- Extends the hollow motor shaft of a robot's wrist joint, which is too slim to hold a bearing and an encoder ring itself.
- z 0 is the shaft's end face, z pointing away from the shaft.
- Steel shaft: 17.01 mm outside, 13 mm bore. Two keyways, 3 mm wide and 1 mm deep, run from a dry friction clutch out through the shaft's end. A snap ring on it ends at z −3.5.
- Thin ball bearing, 12 x 18 x 4, from z 0.5 to 4.5. Only its outer ring, beyond 14 mm diameter, may be supported.
- A 12 mm cable tube runs in that bearing and turns 101 times slower than the shaft. Nothing else may touch it.
- Magnetic encoder ring: 21.06 mm bore, seated at z 4.5, with a skirt reaching back to z 1.3. It needs to run true.
- Speed 3,030 rpm; loads of a few newtons.
- 15,000 a year.

With almost no load, what matters is that bearing and encoder ring run true to the shaft. I turn the hub from C45 tube, with the bearing's seat, the outside and the bore that fits the shaft all cut in one chucking. A hooked boring tool reaches that bore through the 15 mm opening behind the bearing's seat. Steel also expands with the shaft, which spares the bond.

A skirt with a 17.04 mm bore slides 3 mm over the shaft's end and is bonded there. The adhesive must stay out of the keyways, which lead to the clutch. The skirt stops 0.5 mm short of the snap ring. A press fit would strain a wall only 2 mm thick and spoil the seats.

Inside, a land 0.5 mm thick rests on the shaft's end face and sets the bearing's height. Its 15 mm opening supports the outer ring alone and leaves 1.5 mm round the cable tube. The bearing's seat is 18.03 mm, with room for a film of adhesive. Outside, a plain 21 mm cylinder carries the encoder ring, which rests on the hub's end face at z 4.5.

CAD program (build123d, mm):

```python
"""Small bearing hub. The shaft's end face, z 0 in the brief, lies at z 20.5 here."""

import math
from types import SimpleNamespace
from build123d import *

SMALL = SimpleNamespace(
    name="Small", r=37.5, end=-46, rim=22.5, slant=23, blend=8, crown=56, crown_tilt=0, crown_r=9,
    reliefs=((180, 2.5, 0.5, 51), (149, 18, 0.4, 38.5)),  # a rib and a panel on the cap's side: angle, width, rise, top
    post_r=30, post_angles=(60, 180, 300), post_tops=(49, 49, 49),
    posts=(40, 40, 40), post_notch=8, rib_angles=(20, 75, 285, 340),
    wall=3, floor=-5.5, cup_r=28.5, deck=10, deck_t=3.5, hub_r=16.5, room_from=19.5, room_r=31,  # casting
    boss_r=29.5, boss_angles=(42, 105, 255, 318), dowel_angles=(87, 273), boss_reach=6, lead_d=8,
    gear=14, gear_d=70, gear_circle=64, bolts=8, bolt=3, gear_bolt=25, out_circle=44, out_bolts=8, out_bolt=16,
    face=-44, spline_d=50, spline_t=6.5, flex_d=35.6, race_d=53, outer_from=-36.5, brim_t=2.5, shoulder=-18,
    flange_t=3, nose=-56.2, tube_d=12, tube_bore=10, press=0.03, tube_bearing=(12, 18, 4),
    stator_d=50, stator_bore=30, stack=(-12.5, 1.5), end_turns=3.5, motor=0.4,
    bearing=(17, 26, 5), bearing_z=6.5, seat_d=18.5, seal=(20, 26, 4), shaft_bore=13, shaft_end=20.5, ring_seat=21,
    star_z=14, star_r=11.5, arm_root=4, arm_blend=3, friction_t=0.5, clip=(16.2, 1), plate_z=18, plate_bore=29, spacer=10, board_dowel=(3, 20),
    solenoid=(11, 16, 18), solenoid_angle=143, solenoid_holes=12.6, solenoid_screw=2, pin_r=22, pin_d=4, guide_d=6,
    spring=(17.4, 22.4, 0.4, 1), spring_free=1.9, spring_force=100, preload=(21, 25.5, 0.2),
    track_r=(10.5, 14.5), board_r=33.7, notch=(24, 20, 0),
    plugs=dict(J1=(-2.5, 21.5), J2=(19.5, 12.5), J3=(-14, -4), J4=(19.5, -12.5), J5=(-5, -19.5), J6=(-21.5, -8)),
    rated=14, peak=28)  # N m: the gear's average torque; the controller's limit
FIT = 0.04
BOND = 0.06
PLATE_T = 2
TRACK_GAP = 1.7
RING_H = 3.3
PILOT = 3


def tan(angle):
    return math.tan(math.radians(angle))


def outline(corners):
    """A closed outline as steps (x, y, radius of the arc that leads there, + to the left). A corner's third number is its radius, or if negative its chamfer."""
    steps = []
    for before, corner, after in zip(corners[-1:] + corners[:-1], corners, corners[1:] + corners[:1]):
        at, size = Vector(*corner[:2]), corner[2] if len(corner) > 2 else 0
        if not size:
            steps.append((at.X, at.Y, 0))
            continue
        back, on = ((Vector(*p[:2]) - at).normalized() for p in (before, after))
        leg = -size if size < 0 else size / tan(back.get_angle(on) / 2)
        a, b = at + back * leg, at + on * leg
        steps += [(a.X, a.Y, 0), (b.X, b.Y, math.copysign(size, on.cross(back).Z) if size > 0 else 0)]
    return steps


def section(corners, plane=Plane.XZ):
    steps = outline(corners)
    with BuildSketch(plane) as sketch:
        with BuildLine():
            for a, b in zip(steps[-1:] + steps[:-1], steps):
                if b[2]:
                    RadiusArc(a[:2], b[:2], -b[2])
                else:
                    Line(a[:2], b[:2])
        make_face()
    return sketch.sketch


def board_z(s):
    return s.plate_z + PLATE_T + s.spacer


def rotor_top(s):
    """The hub's end face, level with the bearing's, on which the encoder ring seats."""
    return board_z(s) - TRACK_GAP - RING_H


def tube_bearing_z(s):
    return rotor_top(s) - s.tube_bearing[2]


def tube_bearing_seat(s):
    """From its mouth to its floor."""
    r = (s.tube_bearing[1] + BOND / 2) / 2
    return [(r, rotor_top(s), -0.3), (r, tube_bearing_z(s))]


def bearing_hub_profile():
    """A wrist's shaft is too slim for the tube's bearing, which stands in this hub on its end."""
    s = SMALL
    bore, r, land, foot = (s.bearing[0] + FIT) / 2, s.ring_seat / 2, s.tube_bearing[1] / 2 - 1.5, s.shaft_end - PILOT
    return [(bore, foot, -0.3), (r, foot, -0.3), (r, rotor_top(s), -0.3), *tube_bearing_seat(s), (land, tube_bearing_z(s)), (land, s.shaft_end), (bore, s.shaft_end)]


corners = bearing_hub_profile()

with BuildPart() as body:
    revolve(section(corners), Axis.Z)

result = body.part
```
